Two pumps deliver resin and hardener at up to 40 bar into one disposable mixer. This part joins the pumps and carries both streams, which must never touch. Datum: underside of the 4.5 mm plate that holds the mixer, in the middle.

- Pumps: axes lean ±16° and meet 15.5 mm below the datum. Each ends 31.5 mm up its axis in a 35 mm face with a 60° conical spigot, 9 mm at the tip and 1 mm long, and a 3 mm outlet. Each needs a 6 × 1 mm O-ring. Vertical M3 threads wait at (±17.5, ±7.5).
- Mixer: two nipples, 2.4 mm long and tapering from 3.49 mm at the root to 3.13 mm at the tip, 5.6 mm apart, rising from 0.5 mm. Its ring, of 10.6 mm bore, turns below 3.0 mm.
- Plate: 12.7 mm bore to be centred; M3 screws at (±13, ±4.5).
- One M5 flush pressure sensor per stream: 8 mm hexagon, a shoulder 10.6 mm in from it that presses a seal ring to 0.5 mm, and a 2.9 mm nose that stands 1.1 mm beyond the shoulder.

Keep the held volume small. It is cleaned with acetone. 200 a year.

Hardener, acetone and repeated mixer changes call for 316 stainless, milled in one piece so that no joint lies between the streams. The outline continues the two leaning pump bodies, 29 mm deep.

Each stream has one straight 2 mm drilling at 36°, about 12 mm long, from the pump's seat to its port. It holds about 0.04 ml and needs no plugs. The ports are reamed to 3.4 mm for the nipples. The pump seats are 60° cones, so the block drops off both leaning pumps at once; a straight spigot would jam. Behind each cone is an 8 mm O-ring seat, where 40 bar pushes with 200 N against two M3 screws.

The sensors screw in from the front, 15.5 mm apart. Each seals at its nose, and a 3 mm window brings its diaphragm flush with the channel's wall. Below, a 12.66 mm step centres the plate, and a 10.5 mm nozzle goes down inside the mixer's ring.

CAD program (FreeCAD, mm):

```python
"""Mixer connection."""

import FreeCAD as App
import Part
from FreeCAD import Vector
from math import radians, tan

PITCH = {2.5: 0.45, 3: 0.5, 4: 0.7, 5: 0.8, 6: 1}  # ISO metric coarse
CLEAR = {2.5: 2.9, 3: 3.4, 4: 4.5, 5: 5.5, 6: 6.6}
POINT = 118  # drill point
LEAD_IN = 0.5
PLAY = 0.04  # comes off every spigot
GLAND = 0.75
REAM_STOCK = 0.2


def drill_tip(d):
    return d / 2 / tan(radians(POINT / 2))


def drilled(d, depth):
    tip = Part.makeCone(d / 2, 0, drill_tip(d), Vector(0, 0, -depth), Vector(0, 0, -1))
    return Part.makeCylinder(d / 2, depth + 1, Vector(0, 0, -depth)).fuse(tip)


def tapped(d, depth, drill_depth, flat=False):
    """A tapped hole: thread, depth of thread, depth of the drill's full diameter, and whether its floor is flat."""
    core_d = round((d - PITCH[d]) * 20) / 20
    if flat:
        core = Part.makeCylinder(core_d / 2, drill_depth + 1, Vector(0, 0, -drill_depth))
    else:
        core = drilled(core_d, drill_depth)
    return Part.makeCylinder(d / 2, depth + 1, Vector(0, 0, -depth)).fuse(core)


def sunk(d, bore, depth, length):
    """A counterbored hole: clearance, counterbore, and its depth."""
    hole = Part.makeCylinder(d / 2, length, Vector(0, 0, -length))
    return hole.fuse(Part.makeCylinder(bore / 2, depth, Vector(0, 0, -depth)))


def placed(shape, placement):
    return shape.transformed(placement.toMatrix())


def facing(point, normal):
    """A place on a face, with z pointing out of it."""
    return App.Placement(Vector(*point), App.Rotation(Vector(0, 0, 1), normal))


FRONT = Vector(0, -1, 0)
DOWN = Vector(0, 0, -1)
SIDES = (-1, 1)  # pump A, pump B
V_ANGLE, APEX = 16, -15.5  # lean of each pump, and where their axes meet
END_L = 13
S_END = 31.5
BODY_D = 35
FLAT_Y = 14.5
OUTLET_RING_D = 8
OUTLET_SPIGOT_D, OUTLET_SPIGOT_L, OUTLET_CONE = 9, 1, 60  # a cone, so that the mixer connection drops off both pumps at once
OUTLET_ROOT_D = OUTLET_SPIGOT_D + 2 * OUTLET_SPIGOT_L * tan(radians(OUTLET_CONE / 2))
PLATE_T = 4.5
JOIN_X, JOIN_Y, JOIN_SUNK = 17.5, 7.5, (CLEAR[3], 6, 3.5)
PLATE_HOLES, PLATE_TAP = [(x, y) for x in (-13, 13) for y in (-4.5, 4.5)], (3, 6.3, 7.2)
SENSOR_X, SENSOR_Z, SENSOR_Y, SENSOR_POCKET, SENSOR_TAP = 7.75, 9.3, -12, 10, (5, 7.8, 10.4, True)
SENSOR_WINDOW = 3
CHANNEL_D, CHANNEL_ANGLE, CHANNEL_L = 2, 36, 12  # each runs from its port past its sensor to its pump
NOZZLE_STEP, NOZZLE_D, NOZZLE_END = 3.2, 10.5, 0.5  # twin-port bayonet seat
OUTLET_PORT_X, OUTLET_PORT_D, OUTLET_PORT_L, OUTLET_PORT_REAMED, OUTLET_PORT_LEAD = 2.8, 3.4, 2.5, 2, 0.2
SOCKET_D = 12.7
NOZZLE_ROOT_D = SOCKET_D - PLAY


def leaning(point, angle, s):
    """The place at s on an axis that leans from a point by an angle about y."""
    start = App.Placement(point, App.Rotation(Vector(0, 1, 0), angle))
    return start * App.Placement(Vector(0, 0, s), App.Rotation())


def on_leg(side, s=0):
    """The place at s on a pump's axis, from the apex."""
    return leaning(Vector(0, 0, APEX), side * V_ANGLE, s)


def channel(side):
    """The upper end of a pump's channel in the mixer connection, with z pointing out of it."""
    return leaning(Vector(side * OUTLET_PORT_X, 0, NOZZLE_END + OUTLET_PORT_L), side * CHANNEL_ANGLE, CHANNEL_L)


def sensor_pocket(x):
    r = SENSOR_POCKET / 2
    left, right = Vector(x - r, SENSOR_Y, SENSOR_Z), Vector(x + r, SENSOR_Y, SENSOR_Z)
    sides = Part.makePolygon([left, Vector(x - r, SENSOR_Y, 0), Vector(x + r, SENSOR_Y, 0), right])
    top = Part.Arc(right, Vector(x, SENSOR_Y, SENSOR_Z + r), left).toShape()
    return Part.Face(Part.Wire(sides.Edges + [top])).extrude(FRONT * FLAT_Y)


CHANNEL_DRILLED = CHANNEL_L + CHANNEL_D / 2 * tan(radians(CHANNEL_ANGLE)) + 0.1

half = placed(Part.makeCylinder(BODY_D / 2, S_END), on_leg(1))
half = half.common(Part.makeBox(BODY_D, 2 * FLAT_Y, S_END, Vector(0, -FLAT_Y, PLATE_T)))
block = half.fuse(half.mirror(Vector(0, 0, 0), Vector(1, 0, 0))).removeSplitter()

root = Part.makeCylinder(NOZZLE_ROOT_D / 2, PLATE_T - NOZZLE_STEP, Vector(0, 0, NOZZLE_STEP))
nozzle = Part.makeCylinder(NOZZLE_D / 2, PLATE_T - NOZZLE_END, Vector(0, 0, NOZZLE_END))
nozzle = nozzle.makeChamfer(LEAD_IN, [e for e in nozzle.Edges if e.CenterOfMass.z < NOZZLE_END + 0.01])
block = block.fuse(root).fuse(nozzle).removeSplitter()

cuts = []
for side in SIDES:
    # seat of the housing end and its O-ring
    seat = Part.makeCone(OUTLET_SPIGOT_D / 2, OUTLET_ROOT_D / 2, OUTLET_SPIGOT_L)
    cuts.append(placed(seat, on_leg(side, S_END - OUTLET_SPIGOT_L)))
    ring_l = OUTLET_SPIGOT_L + GLAND
    cuts.append(placed(Part.makeCylinder(OUTLET_RING_D / 2, ring_l), on_leg(side, S_END - ring_l)))

    cuts.append(placed(drilled(CHANNEL_D, CHANNEL_DRILLED), channel(side)))

    port = Vector(side * OUTLET_PORT_X, 0, NOZZLE_END)
    cuts.append(Part.makeCone(OUTLET_PORT_D / 2 + OUTLET_PORT_LEAD, OUTLET_PORT_D / 2, OUTLET_PORT_LEAD, port))
    cuts.append(Part.makeCylinder(OUTLET_PORT_D / 2, OUTLET_PORT_REAMED, port))
    cuts.append(Part.makeCylinder((OUTLET_PORT_D - REAM_STOCK) / 2, OUTLET_PORT_L, port))

    cuts.append(sensor_pocket(side * SENSOR_X))
    sensor = (side * SENSOR_X, SENSOR_Y, SENSOR_Z)
    cuts.append(placed(tapped(*SENSOR_TAP), facing(sensor, FRONT)))
    cuts.append(Part.makeCylinder(SENSOR_WINDOW / 2, -SENSOR_Y, Vector(*sensor), Vector(0, 1, 0)))

    for y in (-JOIN_Y, JOIN_Y):
        cuts.append(placed(sunk(*JOIN_SUNK, END_L), facing((side * JOIN_X, y, PLATE_T), DOWN)))

for x, y in PLATE_HOLES:
    cuts.append(placed(tapped(*PLATE_TAP), facing((x, y, PLATE_T), DOWN)))

for tool in cuts:
    block = block.cut(tool)

result = block.removeSplitter()
Part.show(result)
```
